Design the 40 L spray tank of a farm drone, filled through a 75 mm nozzle and emptied by a pump set below, for 40,000 aircraft a year. With x toward the tail from the tank's middle plane and z from the ground, it stands between two beams whose inner faces are at y = ±148 mm, and rests on four load cells at x = −64 and 78, y = ±161, where its feet need a face at z = 622; above the beams, folded arms leave ±210 mm. The battery's face behind leans from x = 142 at z = 411 to x = 153 at z = 709, the pump set hangs from a boss with a 27 mm bore, welded on under the tank at x = 32, y = 0, and a float switch needs a 20 mm hole at x = −30, y = 40. It carries 400 N of farm chemicals in sun and heat, and must touch only the load cells. The aircraft may stand 820 mm high, and the cap with its vent adds 11 mm above the filler's mouth.

HDPE stands up to farm chemicals, and blow moulding gives a closed tank in one piece. The nominal wall is 3.2 mm.

Between the beams the body is 290 mm wide, 3 mm clear on each side. Above them it widens to 400 mm. That gains volume without height, and the step at z = 622 is the shoulder for the feet. I estimate 40.5 L, so the margin is small.

Filled flat walls would bulge onto the neighbours and spoil the weighing. Three upright flutes, 19 mm deep, stiffen the back towards the battery, and two level beads, 9 mm deep, stiffen each side by the beams.

The floor has an 18 mm sump round the outlet, so that the last liquid reaches the pumps. The 100 mm filler neck is about 94 mm inside, enough for the nozzle, and has an outside thread of 5 mm pitch for the cap. The tank is blown through this neck. The outlet and float-switch holes are cut afterwards.

The part in CadQuery (millimetres):

```python
"""Tank."""

import math
import cadquery as cq


def tan(angle):
    return math.tan(math.radians(angle))


def grid(xs, ys):
    return [(x, y) for x in xs for y in ys]


SIDES = (-1, 1)
TANK_WALL, TANK_EDGE, TANK_DRAFT = 3.2, 22, 1.2
TANK_FLOOR, TANK_SHOULDER, TANK_TOP = 274, 622, 782
TANK_WAIST, TANK_CHEST, TANK_FRONT, TANK_BROW, TANK_BACK = 145, 200, -156, -124, 137
FLUTE_R, FLUTE_DEPTH, FLUTE_Y, FLUTE_Z = 22, 19, (-72, 0, 72), (342, 660)  # upright ribs keep the back wall off the battery
BEAD_Z, BEAD_DEPTH, BEAD_FLANK = (450, 545), 12, 40  # level ones keep the sides off the beams
FILLER_Y, FILLER_D, FILLER_TOP, FILLER_PITCH = -85, 100, 808, 5
NECK_RIB = (30, 1, 1)
NECK_THREAD = 12.5
OUTLET_X, OUTLET_D, SUMP_DEPTH, LEVEL_AT, LEVEL_SEAL = 32, 27, 18, (-30, 40), (15, 20, 6, 0.5)


def outline(*corners):
    """A flat face through corners (x, y) or (x, y, radius)."""
    spots, ends, edges = [cq.Vector(c[0], c[1], 0) for c in corners], [], []
    for k, (corner, p) in enumerate(zip(corners, spots)):
        back, on = (spots[k - 1] - p).normalized(), (spots[(k + 1) % len(spots)] - p).normalized()
        radius, half = corner[2] if len(corner) > 2 else 0, back.getAngle(on) / 2
        ends.append((p + back * (radius / math.tan(half)), p + on * (radius / math.tan(half))))
        if radius:
            middle = p + (back + on).normalized() * (radius / math.sin(half) - radius)
            edges.append(cq.Edge.makeThreePointArc(ends[k][0], middle, ends[k][1]))
    edges += [cq.Edge.makeLine(ends[k - 1][1], a) for k, (a, _) in enumerate(ends) if (a - ends[k - 1][1]).Length > 1e-5]
    face = cq.Face.makeFromWires(cq.Wire.assembleEdges(edges))
    return face if face.normalAt().z > 0 else outline(*corners[::-1])


def symmetric(*corners):
    """The outline whose half at y > 0 is given."""
    return outline(*corners, *[(c[0], -c[1], *c[2:]) for c in corners[::-1]])


def prism(face, plane, height, draft=0):
    """The face stood on the plane; it narrows by draft on its way to height, which may be negative."""
    rise = cq.Vector(0, 0, abs(height))
    if draft < 0:
        wire = face.outerWire()
        grown = wire.offset2D(-abs(height) * tan(draft), "intersection")[0]
        solid = cq.Solid.makeLoft([wire, grown.moved(cq.Location(rise))])
    else:
        solid = cq.Solid.extrudeLinear(face, rise, draft)
    return (solid if height > 0 else solid.mirror("XY")).moved(cq.Location(plane))


def slab(face, plane, half, draft):
    """A prism to both sides of its parting plane."""
    return prism(face, plane, half, draft).fuse(prism(face, plane, -half, draft))


def turned(*corners):
    """The section (r, z) revolved about z."""
    section = outline(*corners).moved(cq.Location(cq.Plane.named("XZ")))
    return cq.Solid.revolve(section, 360.0, cq.Vector(0, 0, 0), cq.Vector(0, 0, 1))


def tank_flutes(inset):
    r, (low, high) = FLUTE_R + inset, FLUTE_Z
    flute = turned((0, low - r), (r, low - r, r), (r, high + r, r), (0, high + r))
    return cq.Compound.makeCompound([flute.moved(cq.Location((TANK_BACK + FLUTE_R - FLUTE_DEPTH, y, 0))) for y in FLUTE_Y])


def tank_beads(inset):
    root, out = TANK_WAIST - BEAD_DEPTH - inset / math.cos(math.radians(BEAD_FLANK)), TANK_WAIST + 5
    spread = (out - root) / tan(BEAD_FLANK)
    return cq.Compound.makeCompound([
        slab(outline((side * out, z - spread), (side * root, z, 10 + inset), (side * out, z + spread)), cq.Plane.named("YZ"), 160, -TANK_DRAFT)
        for side, z in grid(SIDES, BEAD_Z)
    ])


def tank_body(inset=0):
    """The tank's outside, or what lies inset within it, with the filler neck."""
    i, slant = inset, inset * 0.42
    half = [(105 - slant, TANK_FLOOR + i, 30 - i), (TANK_WAIST - i, TANK_FLOOR + 40 + slant, 40 - i), (TANK_WAIST - i, TANK_SHOULDER + i, 6 + i),
            (TANK_CHEST - i, TANK_SHOULDER + i, 28 - i), (TANK_CHEST - i, TANK_TOP - i, 48 - i)]
    side = outline((-89 + slant, TANK_FLOOR - 20 + i), (TANK_FRONT + i, TANK_FLOOR + 62 + slant, 45 - i), (TANK_FRONT + i, 520, 60 - i), (TANK_BROW + i, 590, 40 + i), (TANK_BROW + i, 850),
                   (TANK_BACK - i, 850), (TANK_BACK - i, TANK_FLOOR - 20 + i))

    sump = prism(symmetric((-48 + i, 39 - i, 16 - i), (37.5 - i, 37 - i, 30 - i)), cq.Plane.named("XY", (0, 0, 6)), i - 6 - SUMP_DEPTH, 10)
    sump = cq.Workplane(obj=sump).faces("<Z").edges().fillet(6.5 - i)

    front = outline(*half, *[(-c[0], *c[1:]) for c in half[::-1]])
    body = cq.Workplane(obj=slab(front, cq.Plane.named("YZ"), 160, TANK_DRAFT))
    body = body.intersect(prism(side, cq.Plane.named("XZ", (0, 250, 0)), 500))
    flanks = body.faces().filter(lambda f: abs(f.normalAt().x) < 0.1).edges().vals()
    ends = body.faces().filter(lambda f: abs(f.normalAt().x) >= 0.1).edges().vals()
    rims = [e for e in ends if any(e.isSame(other) for other in flanks)]
    body = body.newObject(rims).fillet(TANK_EDGE - i)

    body = body.cut(tank_flutes(i))
    mouths = [e for wire in body.faces(">X").val().innerWires() for e in wire.Edges()]
    body = body.newObject(mouths).fillet(8 - i)
    body = body.cut(tank_beads(i))

    body = body.union(sump.val().moved(tank_floor(OUTLET_X, 0)))
    body = (
        body.edges()
        .filter(lambda e: abs(e.Center().y) < 45 and abs(e.Center().z - TANK_FLOOR - i) < 4 and e.Length() < 60)
        .fillet(2 + i)  # the sump's rim
    )

    neck, foot = FILLER_D / 2, TANK_TOP - 1.5 - i
    filler = turned((0, foot - 9), (neck + 9, foot - 9), (neck + 9, foot), (neck - i, foot, 6 + i), (neck - i, FILLER_TOP), (0, FILLER_TOP))
    return body.union(filler.moved(cq.Location((0, FILLER_Y, 0))))


def tank_floor(x, y):
    """A place on the tank's drafted underside, with z pointing into the tank."""
    return cq.Location((x, y, TANK_FLOOR + abs(x) * tan(TANK_DRAFT)), (0, 1, 0), -math.copysign(TANK_DRAFT, x))


def outlet_place():
    return tank_floor(OUTLET_X, 0) * cq.Location((0, 0, -SUMP_DEPTH))


def tank_holes():
    return [cq.Solid.makeCylinder(d / 2, TANK_WALL + 2).moved(at) for at, d in ((outlet_place(), OUTLET_D), (tank_floor(*LEVEL_AT), LEVEL_SEAL[1]))]


def thread_rib(r, z, way):
    """Two turns of the filler's thread, from z up; it stands out (1) or in (-1) from a wall at radius r."""
    flank, crest, high = NECK_RIB
    foot = (high + crest + 0.3) * tan(flank)
    section = outline((r - way * 0.3, -foot), (r + way * (high + crest), 0, crest), (r - way * 0.3, foot)).moved(cq.Location(cq.Plane.named("XZ")))
    helix = cq.Wire.makeHelix(FILLER_PITCH, FILLER_PITCH / 2, r)
    half_turn = cq.Solid.sweep(section.outerWire(), [], helix, True, True)
    return [half_turn.moved(cq.Location((0, FILLER_Y, z + k * FILLER_PITCH / 2), (0, 0, 1), 90 + 180 * k)) for k in range(4)]


def tank_moulding():
    ribs = thread_rib(FILLER_D / 2, FILLER_TOP - NECK_THREAD, 1)
    return cq.Workplane(obj=tank_body().val().fuse(*ribs).clean())


tank = tank_moulding().cut(tank_body(TANK_WALL))
for hole in tank_holes():
    tank = tank.cut(hole)

result = tank
```
